Background: in a servo's gear train, this pinion is turned by a cup-shaped wheel on the same axis, and drives the next wheel. Heights are from the top face of the lower bush.
- Two fixed bronze bushes, bore 2.0 mm and 2 mm long, have facing ends at 0 and 4.9 mm.
- The cup's roof, 1.5 mm thick, sits just above the lower bush and must pass its torque to this part without slipping. It goes on from below.
- The driven wheel has 36 teeth, module 0.4, 25°, shift -0.35, on an axis 9 mm away, from 1.8 to 4.6 mm. Ratio 4:1.
- 0.28 N m in a jam; up to 125 N on each bush; about 1,060 rpm; greased.
- Quantity: 1,500 a year.

A 4:1 ratio against 36 teeth means 9 teeth, shifted by +0.35 to suit the wheel. Their root is 2.88 mm. Boring the pinion for a 2 mm pin would leave 0.43 mm of steel, so it is solid and turns on its own journals.

The journals are 1.98 mm across and 2 mm long, ground to run in the bushes. 125 N about 1 mm from the shoulder gives 32 × 125 / (π × 1.98³) = 164 MPa, which is low for hardened stainless 420. The toothed body is 4.8 mm long and floats 0.05 mm at each end.

To carry the cup, the lowest 1.5 mm of the same teeth is turned down to 3.7 mm. The teeth take the torque, the light press only centres, and the full teeth above form a shoulder. A 0.25 mm chamfer starts the press. One hobbing pass therefore makes both the gear and its joint.

CAD program (CadQuery, mm):

```python
"""Second pinion. z = 0 is the lower end of its teeth, 0.05 mm above the top face of the lower bush.

CEILING and the names that end in _Z are heights in the whole servo, where that face is at 30.
"""

from math import acos, cos, degrees, pi, radians, sin, tan
import cadquery as cq


class Gear:
    def __init__(self, module, teeth, pressure, shift, addendum):
        self.module = module
        self.teeth = teeth
        self.pressure = pressure
        self.shift = shift
        self.addendum = addendum


PIN_D = 2
BUSH_PROUD = 0.2
CEILING = 35.1
PINION_2 = Gear(0.4, 9, 25, 0.35, 0.9)
BACKLASH = 0.015
END_FLOAT = 0.05
SPIGOT_2 = 3.7
SPIGOT_CHAMFER = 0.25
GEAR_2_Z = 25.45
CUP_HIGH = 6.1
CUP_ROOF = 1.5
UPPER_BUSH_Z = CEILING - BUSH_PROUD
PINION_2_Z = GEAR_2_Z + CUP_HIGH - CUP_ROOF
PINION_2_LONG = UPPER_BUSH_Z - END_FLOAT - PINION_2_Z
JOURNAL_D, JOURNAL_LONG, JOURNAL_CHAMFER = PIN_D - 0.02, 2, 0.3  # the second pinion is cut on its own shaft


def polar(r, angle):
    return r * cos(radians(angle)), r * sin(radians(angle))


def tip_d(gear):
    return gear.module * (gear.teeth + 2 * gear.shift + 2 * gear.addendum)


def root_d(gear):
    return gear.module * (gear.teeth + 2 * gear.shift - 2.5)


def half_tooth(gear, r, thinner):
    """Half the angle of an involute tooth at radius r, in degrees."""
    pitch_r, pressure = gear.module * gear.teeth / 2, radians(gear.pressure)
    at_r = acos(min(pitch_r * cos(pressure) / r, 1))
    thick = gear.module * (pi / 2 + 2 * gear.shift * tan(pressure)) - thinner
    return degrees(thick / (2 * pitch_r) + tan(pressure) - pressure - tan(at_r) + at_r)


def teeth(gear, tip=None, root=None, thinner=BACKLASH, z=0):
    """The outline of a spur gear or spline, with a tooth on +x. Inside the base circle the flanks are radial."""
    outer, inner, pitch = (tip or tip_d(gear)) / 2, (root or root_d(gear)) / 2, 360 / gear.teeth
    foot = max(inner, gear.module * gear.teeth / 2 * cos(radians(gear.pressure)))
    radii = (foot, 0.55 * foot + 0.45 * outer, outer)
    halves = [half_tooth(gear, r, thinner) for r in radii]
    outline = cq.Workplane("XY", origin=(0, 0, z)).moveTo(*polar(inner, -halves[0]))
    for k in range(gear.teeth):
        rising, falling = (
            [polar(r, k * pitch + side * h) for r, h in zip(radii, halves)] for side in (-1, 1)
        )
        if foot > inner:
            outline = outline.lineTo(*rising[0])
        outline = (
            outline.threePointArc(rising[1], rising[2])
            .threePointArc(polar(outer, k * pitch), falling[2])
            .threePointArc(falling[1], falling[0])
        )
        if foot > inner:
            outline = outline.lineTo(*polar(inner, k * pitch + halves[0]))
        outline = outline.threePointArc(
            polar(inner, (k + 0.5) * pitch), polar(inner, (k + 1) * pitch - halves[0])
        )
    return outline.close()


def turned(*points):
    """A ring about z, from the (radius, z) corners of its half section."""
    return cq.Workplane("XZ").polyline(points).close().revolve(360, (0, 0, 0), (0, 1, 0))


def edge_off(d, wide):
    """What a chamfer takes from the lower end of a diameter that stands on z = 0."""
    return turned((d / 2 - wide, 0), (d / 2 + 1, 0), (d / 2 + 1, wide + 1))


def pinion(gear, long, spigot, spigot_long):
    """A pinion whose teeth are turned down and chamfered at its lower end, where its wheel is pressed on."""
    short = teeth(gear, tip=spigot).extrude(long)
    full = teeth(gear, z=spigot_long).extrude(long - spigot_long)
    return short.cut(edge_off(spigot, SPIGOT_CHAMFER)).union(full)


toothed = pinion(PINION_2, PINION_2_LONG, SPIGOT_2, CUP_ROOF)
result = (
    cq.Workplane("XY", origin=(0, 0, -JOURNAL_LONG))
    .circle(JOURNAL_D / 2)
    .extrude(PINION_2_LONG + 2 * JOURNAL_LONG)
    .edges("%CIRCLE")
    .chamfer(JOURNAL_CHAMFER)
    .union(toothed)
)
```
